- 4,000 a year, five on each gripper for solar cells.
- Each one carries two suction cups, 42 mm to either side of a slotted bar's middle line.
- Bar: 25 mm wide face with one slot for M5 nuts along its middle. The bracket must slide along it to suit other cell sizes.
- Cup stems: M8, with a 12 mm collar below and a nut 13 mm across flats above. Collar, bracket and nut share the stem; its thread reaches 12 mm above the collar, and a 4 mm nut and an air fitting follow.
- Each cup pulls up to 6 N.
- Cups must stay level, or brittle cells crack.
- The gripper's mass counts against the robot's payload.

A straight strip across the bar reaches both cups: 104 × 18 mm, laser cut from 4 mm 5052 and tumbled. It weighs about 19 g.

The cup hangs 42 mm from the middle screw. Six newtons there bend the strip at its screw hole at 6 × 42 / 33 = 7.6 MPa and lower the cup by about 0.02 mm, so the cells stay level. The 4 mm thickness leaves 8 mm of stem for nut and fitting.

The width comes from the M8 nut, 15 mm over its corners, which stays 1.5 mm inside each edge. The stem holes are 8.4 mm.

One 5.5 mm hole in the middle takes an M5 screw into a slot nut. Loosening that single screw lets the bracket slide. Its angle is held by friction alone, so the fitter squares it to the bar before tightening.

CAD program (build123d, mm):

```python
"""Cup bracket. x points down from the robot's tool flange, so the bar's underside is at x = 180; the bar runs along y, with its middle line at z = 0."""

import math
from collections import namedtuple
from build123d import *

AXIS = (0, 0)
Thread = namedtuple("Thread", "pitch core clear head key")
METRIC = {3: Thread(0.5, 2.5, 3.4, 5.5, 2.5), 4: Thread(0.7, 3.3, 4.5, 7, 3), 5: Thread(0.8, 4.2, 5.5, 8.5, 4), 6: Thread(1, 5, 6.6, 10, 5),
          8: Thread(1.25, 6.8, 9, 13, 6), 10: Thread(1.5, 8.5, 11, 16, 8), 12: Thread(1.75, 10.2, 13.5, 18, 10), 16: Thread(2, 14, 18, 24, 14)}


def oblong(u0, u1, v0, v1, r=0):
    return [(u0, v0, r), (u1, v0, r), (u1, v1, r), (u0, v1, r)]


def spot(side, at, level):
    """The point at `level` along the axis of `side`; `at` gives the other two coordinates in the order x, y, z."""
    point = list(at[:2])
    point.insert("XYZ".index(side[-1]), level)
    return Vector(point)


def heading(side):
    return spot(side, AXIS, sign(side))


def sign(side):
    return -1 if side[0] == "-" else 1


def stand(side, at, level, spin=0):
    """A place whose z looks toward `side`."""
    return Plane(spot(side, at, level), (0, 1, 0) if side[-1] == "X" else (1, 0, 0), heading(side)).location * Rot(0, 0, spin)


def outline(axis, points, level):
    """A closed wire through (u, v) or (u, v, corner radius), square to `axis`."""
    places, runs = [spot(axis, p, level) for p in points], []
    for k, here in enumerate(places):
        r = points[k][2] if len(points[k]) > 2 else 0
        back, on = (places[k - 1] - here).normalized(), (places[(k + 1) % len(places)] - here).normalized()
        half = math.radians(back.get_angle(on)) / 2
        runs.append((here + back * (r / math.tan(half)), here + (back + on).normalized() * (r / math.sin(half) - r), here + on * (r / math.tan(half))) if r else (here,))
    edges = []
    for run, following in zip(runs, runs[1:] + runs[:1]):
        if len(run) > 1:
            edges.append(Edge.make_three_point_arc(*run))
        if (following[0] - run[-1]).length > 1e-6:
            edges.append(Edge.make_line(run[-1], following[0]))
    return Wire(edges)


def prism(axis, points, start, end, taper=0, edge=0):
    """The outline extruded from start to end; taper leans its walls in, edge rounds its far rim."""
    face, way = Face(outline(axis, points, start)), spot(axis, AXIS, end - start)
    face = face if face.normal_at().dot(way) > 0 else -face
    with BuildPart() as solid:
        extrude(face, amount=way.length, dir=way.normalized(), taper=taper)
        if edge:
            fillet(solid.faces().sort_by(Axis((0, 0, 0), way))[-1].edges(), edge)
    return solid.part


def rod(axis, at, d, start, end, taper=0):
    plane, length = Plane(stand(("+" if end > start else "-") + axis[-1], at, start)), abs(end - start)
    return Solid.make_cone(d / 2, d / 2 - length * math.tan(math.radians(taper)), length, plane) if taper else Solid.make_cylinder(d / 2, length, plane)


def less(*solids):
    add(list(solids), mode=Mode.SUBTRACT)


Sheet = namedtuple("Sheet", "axis outline start thick holes windows taps", defaults=((), ()))
BAR_HIGH = 50
BAR_TOP = 130
BAR_UNDER = BAR_TOP + BAR_HIGH
CUP_OUT = 42
CUP_BRACKET = Sheet("X", oblong(-9, 9, -CUP_OUT - 10, CUP_OUT + 10, 2), BAR_UNDER, 4, [(AXIS, METRIC[5].clear), ((0, -CUP_OUT), 8.4), ((0, CUP_OUT), 8.4)])
piece = CUP_BRACKET

end = piece.start + piece.thick
with BuildPart() as part:
    add(prism(piece.axis, piece.outline, piece.start, end))
    less(*[rod(piece.axis, at, d, piece.start, end) for at, d in piece.holes], *[prism(piece.axis, window, piece.start, end) for window in piece.windows],
         *[rod(piece.axis, at, d, piece.start, end) for at, d in piece.taps])

result = part.part
```
